This cover protects the electronics on a humanoid's back and is its control panel. A T-shirt is pulled over it. Depths are from the trunk's back plate, x from the middle, z from the lower screws.

- M4 threads in the plate: x ±108, z 0; ±156, z 238; ±52, z 238.
- Stop button, 16 mm hole: z 204. Its head stands 27 mm proud and must stay at least 5 mm short of two crash skids, which reach a depth of 61 mm. A slap gives it 200 N.
- Two switches, 19 mm holes: x ±17, z 164. Charge socket, 16 mm hole: z 118.
- The skids, 10 mm wide at x ±74, are there first. They pass through between z 160 and 255.
- A nut, 18.5 mm across, lies at x 0, z 250 to 258, at a depth of 15 mm.
- Behind the plate, fans draw in air.
- The plate is open behind the stop button and the switches, at x ±32, z 134 to 230. They reach up to 37 mm back from the panel's face, and so through it.
- The plate's edge runs from x ±118 at z -20 to ±178 at z 104. Another guard ends at z -21 below; screw heads begin at z 258 above and at x ±182 beside.
- Ten a year.

Ten a year won't pay for a mould, so the guard is sintered in PA12: a tray with a 1.6 mm wall. Its outer edge is rounded to 23 mm so that the shirt slides over it.

The depth follows from the stop button: 61 - 27 - 5 leaves 29 mm at most. At 27 mm the button ends 7 mm short of the skids.

A 1.6 mm wall would give under a slap, so the panel is 4 mm thick round the controls. Two ribs beside them reach down to the trunk plate: 200 N on two ribs of 2 by 124 mm is 0.4 MPa.

The panel's thickness follows from its bending. It spans 70 mm between the ribs, and some 60 mm of its height, less the 16 mm hole, carries the slap. At 3 mm, 200 x 70 / 4 = 3500 N mm on 44 x 3² / 6 = 66 mm³ would be 53 MPa if its ends can tilt, and sintered PA12 breaks at about 48. At 4 mm it is 3500 N mm on 44 x 4² / 6 = 117 mm³, or 30 MPa. The extra millimetre lies inside, so the button stands no further out.

The skids' slots are 14 mm wide and open at the top edge, so the guard goes on over them from behind. A small window clears the nut. Nine slots of 4 by 44 mm let air in. The screws sit at the bottom of hollow posts, on 4 mm floors, in 5 mm holes that forgive a print's error.

CAD program (CadQuery, mm):

```python
"""Back guard, drawn facing -y: the trunk plate's outer face is at y = -57, and the lower screws are at z = 366."""

import cadquery as cq

PLATE = 8
TRUNK_Y, TRUNK_PLATE = 54, 3
BEAM_Z = 624
GUARD_BULGE = 27
GUARD_WALL = 1.6
VENT, VENT_XS = (4, 44), range(-36, 37, 9)  # air comes in at the hem and through the guards, and leaves at the neck
STOP_Z = 570
SWITCH_X = 17
SWITCH_Z = 530
CHARGE_Z = 484
PANEL, PANEL_X, PANEL_Z = 4, 38, (466, 594)  # thick patch of the back guard under the buttons and the charge socket; it bends under a slap
BRACE_X = 70
SKID_X = BRACE_X + PLATE / 2
SKID_SLOT = (14, 524)  # width, bottom
TRUNK_FRONT = -TRUNK_Y - TRUNK_PLATE
SCREW_THICK = 4
CHEST_SCREWS = [(s * x, z) for x, z in ((108, 366), (156, 604)) for s in (-1, 1)]
PANEL_SCREWS = [(s * 52, 604) for s in (-1, 1)]  # of the back guard, between the skids
CHEST_OUTLINE, CHEST_CORNER, CHEST_VENT_Z = [(116, 346), (176, 470), (176, 620)], 24, 374


def at_y(y):
    """Workplane with x across and z up; it extrudes towards -y."""
    return cq.Workplane("XZ", origin=(0, y, 0))


def both_ways(half):
    """An outline that is symmetric about u = 0, from its right half, bottom to top."""
    return half + [(-u, v) for u, v in reversed(half)]


def window(centres, width, height, radius, depth, y=TRUNK_FRONT):
    """Blocks with rounded corners."""
    return at_y(y).pushPoints(centres).rect(width, height).extrude(depth).edges("|Y").fillet(radius)


# A crowned tray on a trunk plate, with a row of air slots
corners = both_ways(CHEST_OUTLINE)
screws = CHEST_SCREWS + PANEL_SCREWS

outline = (
    at_y(TRUNK_FRONT)
    .polyline(corners)
    .close()
    .extrude(GUARD_BULGE)
    .edges("|Y")
    .fillet(CHEST_CORNER)
    .faces("<Y")
    .edges()
    .fillet(GUARD_BULGE - 4)
)
room = (
    at_y(TRUNK_FRONT)
    .polyline(corners)
    .close()
    .offset2D(-GUARD_WALL)
    .extrude(GUARD_BULGE - GUARD_WALL)
    .edges("|Y")
    .fillet(CHEST_CORNER - GUARD_WALL)
    .faces("<Y")
    .edges()
    .fillet(GUARD_BULGE - 4 - GUARD_WALL)
)
posts = at_y(TRUNK_FRONT).pushPoints(screws).circle(6).extrude(GUARD_BULGE)

vent_centres = [(x, CHEST_VENT_Z + VENT[1] / 2) for x in VENT_XS]
back = (
    outline.cut(room.cut(posts))
    .cut(at_y(TRUNK_FRONT).pushPoints(screws).circle(5 / 2).extrude(SCREW_THICK))  # wide, as a print strays
    .cut(at_y(TRUNK_FRONT - SCREW_THICK).pushPoints(screws).circle(9 / 2).extrude(GUARD_BULGE))
    .cut(window(vent_centres, *VENT, 1.5, GUARD_BULGE))
)

# The panel and its ribs
inside = TRUNK_FRONT - GUARD_BULGE + 1
panel_mid, panel_height = sum(PANEL_Z) / 2, PANEL_Z[1] - PANEL_Z[0]
ribs = (
    at_y(inside)
    .pushPoints([(s * (PANEL_X - 2), panel_mid) for s in (-1, 1)])
    .rect(2, panel_height - 4)
    .extrude(-(GUARD_BULGE - 1))
)
back = (
    back.union(window([(0, panel_mid)], 2 * PANEL_X, panel_height, 2, -(PANEL - 1), inside))
    .union(ribs)  # they take a slap on the stop button to the plate
)

outer = TRUNK_FRONT - GUARD_BULGE
back = (
    back.cut(at_y(outer).pushPoints([(0, STOP_Z), (0, CHARGE_Z)]).circle(16.2 / 2).extrude(-PANEL))  # 16 mm panel holes
    .cut(at_y(outer).pushPoints([(-SWITCH_X, SWITCH_Z), (SWITCH_X, SWITCH_Z)]).circle(19.2 / 2).extrude(-PANEL))  # 19 mm panel holes
    .cut(window([(0, BEAM_Z - 6)], 32, 20, 4, GUARD_BULGE))  # clear of the nut at the top edge
)

skid_width, skid_bottom = SKID_SLOT
skid_top = BEAM_Z + PLATE
skid_centres = [(s * SKID_X, (skid_bottom + skid_top) / 2) for s in (-1, 1)]
back = back.cut(window(skid_centres, skid_width, skid_top - skid_bottom, 4, GUARD_BULGE))

result = back
```
